People following the orchard vehicle should be able to read whose machine it is. This part carries the name across the back of the sensor rig and ties the two rear legs together. One per vehicle, 12 a year.

It lies on the flat rear faces of two 35 mm wide legs, which lean toward each other at 60 degrees from the horizontal. Datum: the middle between them, at the height of the screws. One M6 screw goes into each leg, 139.1 mm left and right. A rail top lies 115 mm below the datum, and nothing may reach it. The name needs a clear field of at least 230 x 60 mm.

Somebody will lean on it: allow 200 N at the middle. It faces road dirt, sun and a pressure washer.

A flat plate does both jobs. It is 306 mm wide and 74 mm high, which leaves about 10 mm of metal outside each screw hole and a clear field for the name between the screws.

The hand that leans on it sets the thickness. Over the 278 mm between screws, 200 N gives 13.9 N m. At 3 mm the section modulus is 111 mm3 and the stress 125 MPa, which 5052-H32 bears. At 2 mm it would be 280 MPa, and the plate would stay bent.

The aluminium needs no paint to live outdoors. The plate is cut by laser in one go, with two 6.6 mm holes and 8 mm corners that won't catch sleeves. It sits mostly below its screws, 56 mm down and 18 mm up, because the legs spread there. Its lower edge stays 59 mm above the rail.

The model, in build123d:

```python
"""Name plate.

x points to the vehicle's right and y up from the ground, so the brief's datum lies at y = 1210; z = 0 is the face on the legs.
"""

import math
from build123d import *

PROFILE = 35
HALF = PROFILE / 2
BASE_Z = 1077.5
LOWER_SPINE_Z = 1468.5
REAR_LEG_SLOPE = 60
JOINT_T = 4
NAME_PLATE, NAME_PLATE_Z, NAME_SCREW_Z = (300, 74), 1191, 1210
Z = Vector(0, 0, 1)
PLANES = {"x": (Plane.YZ, 1), "y": (Plane.XZ, -1), "z": (Plane.XY, 1)}
CUT = Mode.SUBTRACT
CLEAR = {3: 3.4, 4: 4.5, 5: 5.5, 6: 6.6, 8: 9, 10: 11}
SIDES = (1, -1)


def sin(degrees):
    return math.sin(math.radians(degrees))


def cos(degrees):
    return math.cos(math.radians(degrees))


def tan(degrees):
    return math.tan(math.radians(degrees))


def oblong(u0, u1, v0, v1, radius=0):
    return [(u0, v0, radius), (u1, v0, radius), (u1, v1, radius), (u0, v1, radius)]


def outline(corners):
    """A face on XY from corners (u, v) or (u, v, radius)."""
    points, turns = [Vector(c[0], c[1]) for c in corners], []
    for k, corner in enumerate(corners):
        here, radius = points[k], corner[2] if len(corner) > 2 else 0
        back, on = (points[k - 1] - here).normalized(), (points[(k + 1) % len(points)] - here).normalized()
        half = back.get_angle(on) / 2
        reach = radius / tan(half) if radius else 0
        middle = here + (back + on).normalized() * (radius / sin(half) - radius) if radius else None
        turns.append((here + back * reach, middle, here + on * reach))
    edges = []
    for (start, middle, end), following in zip(turns, turns[1:] + turns[:1]):
        if middle is not None:
            edges.append(Edge.make_three_point_arc(start, middle, end))
        if (following[0] - end).length > 1e-6:
            edges.append(Edge.make_line(end, following[0]))
    return Face(Wire(edges))


def prism(axis, outlines, start, end, mode=Mode.ADD):
    """Extrudes one outline, or a list of them, along an axis or a plane's normal."""
    plane, way = PLANES[axis] if isinstance(axis, str) else (axis, 1)
    with BuildSketch(plane.offset(way * start)) as sketch:
        add([outline(o) for o in (outlines if isinstance(outlines[0], list) else [outlines])])
    extrude(sketch.sketch, amount=abs(end - start), dir=plane.z_dir * math.copysign(1, way * (end - start)), mode=mode)


def holes(points, along, diameter, depth):
    """Holes that start at the points; one of a thread's size is tapped."""
    with Locations(*[Plane(p, z_dir=along) for p in points]):
        Cylinder(diameter / 2, depth, align=(Align.CENTER, Align.CENTER, Align.MIN), mode=CUT)


def flat(corners, thickness, *drillings, windows=()):
    """A flat plate on XY; each drilling is (diameter, points)."""
    with BuildPart() as plate:
        prism("z", corners, 0, thickness)
        for diameter, points in drillings:
            holes([(*p, 0) for p in points], Z, diameter, thickness)
        if windows:
            prism("z", list(windows), 0, thickness, CUT)
    return plate.part


BASE_TOP, SPINE_UNDER = BASE_Z + HALF, LOWER_SPINE_Z - HALF
REAR_LEG_L = (SPINE_UNDER - BASE_TOP) / sin(REAR_LEG_SLOPE)
REAR_FOOT_X = REAR_LEG_L * cos(REAR_LEG_SLOPE)


def rear_leg_x(z):
    return REAR_FOOT_X - (z - BASE_TOP) / tan(REAR_LEG_SLOPE)


def joining_plate(corners, screws, thickness=JOINT_T, more=()):
    return flat(corners, thickness, (CLEAR[6], screws), *more)


NAME_SCREWS = [(side * rear_leg_x(NAME_SCREW_Z), NAME_SCREW_Z) for side in SIDES]

half, high = NAME_PLATE[0] / 2, NAME_PLATE[1] / 2

result = joining_plate(oblong(-half - 3, half + 3, NAME_PLATE_Z - high, NAME_PLATE_Z + high, 8), NAME_SCREWS, 3)
```
